This part closes the front of a lamp tube on an underwater vehicle and holds the lamp's window. Positions are from the tube's mouth, plus being forward.

- Tube: 35 mm outside. Its bore is 32.5 mm for the first 9 mm, smooth for seals, then has an M32 × 1 thread to −17.5.
- Inside the tube a metal plug has a rim whose front face lies at −16 and which has to be pressed home. From there a stem of 26.9 mm reaches forward to +7.
- Window: 26.85 mm across from +7 to +12.85, then 25 mm to +15. It has its own O-ring at +10, made for a 27 mm bore.
- Two 29.5 × 1.5 O-rings are available for the tube.
- Sea water at 1.5 MPa outside, air inside.
- Opened on deck with a hook spanner. 120 a year.

Two leak paths meet here, one round the tube and one round the window, so all the seal faces must be concentric. I turn the part from 6061 bar, with spigot, thread and bore in one chucking, and anodise it.

The spigot is 32.38 mm with two grooves of 30.1 mm root, which squeeze the O-rings by 20 %. The thread lies behind them, so it stays dry, and the rings never cross the tube's thread as the part is screwed in. The thread's end bottoms on the plug's rim at −16; the collar therefore stops 0.2 mm short of the tube's mouth.

The 27 mm bore takes stem and window and seals the window's ring. At +13 it steps in to 25.2 mm, a lip that keeps the window from falling out, with 0.15 mm of play. Water pushes the window the other way, on to the stem. Outside, the 35 mm collar continues the tube and tapers to 29.5 mm at the nose. A 2.5 mm hole takes the hook spanner.

The part in CadQuery (millimetres):

```python
"""Bezel."""

from math import cos, radians, sin
import cadquery as cq

EDGE = 0.3  # broken edges and lead-ins
POD_D = 35
POD_SEAL = 32.5
POD_SEAL_L = 9
CAP_THREAD = 32
SPIGOT_L = 16
CAP_GAP = 0.2
SPIGOT_D = POD_SEAL - 0.12
POD_RINGS, POD_GROOVE_D, POD_GROOVE_W = (-2.9, -6.1), 30.1, 2.1  # O-rings 29.5 x 1.5
BEZEL_L, BEZEL_NOSE_D, WINDOW_D = 15, 29.5, 25
HOOK_D, HOOK_Z, HOOK_DEPTH, HOOK_ANGLE = 2.5, 3, 2, 140  # hole for a hook spanner
LAMP_BORE = 27
WINDOW_STEP = 13
SPIGOT = [(CAP_THREAD, -SPIGOT_L, 0.6), (CAP_THREAD, -POD_SEAL_L - 0.6), (SPIGOT_D, -POD_SEAL_L), (SPIGOT_D, CAP_GAP)]
SPIGOT_GROOVES = [(30.6, -POD_SEAL_L - 0.2, 1.6), *((POD_GROOVE_D, z, POD_GROOVE_W) for z in POD_RINGS)]  # root, middle, width
BEZEL_OUTSIDE = [*SPIGOT, (POD_D, CAP_GAP, EDGE), (POD_D, 5), (POD_D - 1.5, 10), (BEZEL_NOSE_D, BEZEL_L)]
BEZEL_INSIDE = [(LAMP_BORE + 0.8, -SPIGOT_L), (LAMP_BORE, -SPIGOT_L + 1), (LAMP_BORE, WINDOW_STEP), (WINDOW_D + 0.2, WINDOW_STEP, EDGE), (WINDOW_D + 0.2, BEZEL_L)]


def polar(r, angle):
    return r * cos(radians(angle)), r * sin(radians(angle))


def chamfered(outline):
    """A turned outline as radii and places from the axis round to the axis, with its chamfers worked in."""
    rows = [(0, outline[0][1]), *outline, (0, outline[-1][1])]
    spots = [cq.Vector(row[0] / 2, row[1]) for row in rows]
    points = []
    for k, row in enumerate(rows):
        points += [spots[k] + (spots[n] - spots[k]).normalized() * row[2] for n in (k - 1, k + 1)] if len(row) > 2 else [spots[k]]
    return [(p.x, p.y) for p in points]


def turned(outline):
    return cq.Workplane("XZ").polyline(chamfered(outline)).close().revolve(360, (0, 0, 0), (0, 1, 0))


bezel = turned(BEZEL_OUTSIDE).cut(turned(BEZEL_INSIDE))

for root, z, width in SPIGOT_GROOVES:
    groove = cq.Workplane("XY", origin=(0, 0, z - width / 2)).circle(root / 2 + 4).circle(root / 2).extrude(width)
    bezel = bezel.cut(groove)

hook_plane = cq.Plane(origin=(*polar(POD_D / 2, HOOK_ANGLE), HOOK_Z), xDir=(0, 0, 1), normal=(*polar(1, HOOK_ANGLE), 0))
bezel = bezel.cut(cq.Workplane(hook_plane).circle(HOOK_D / 2).extrude(-HOOK_DEPTH))

result = bezel
```
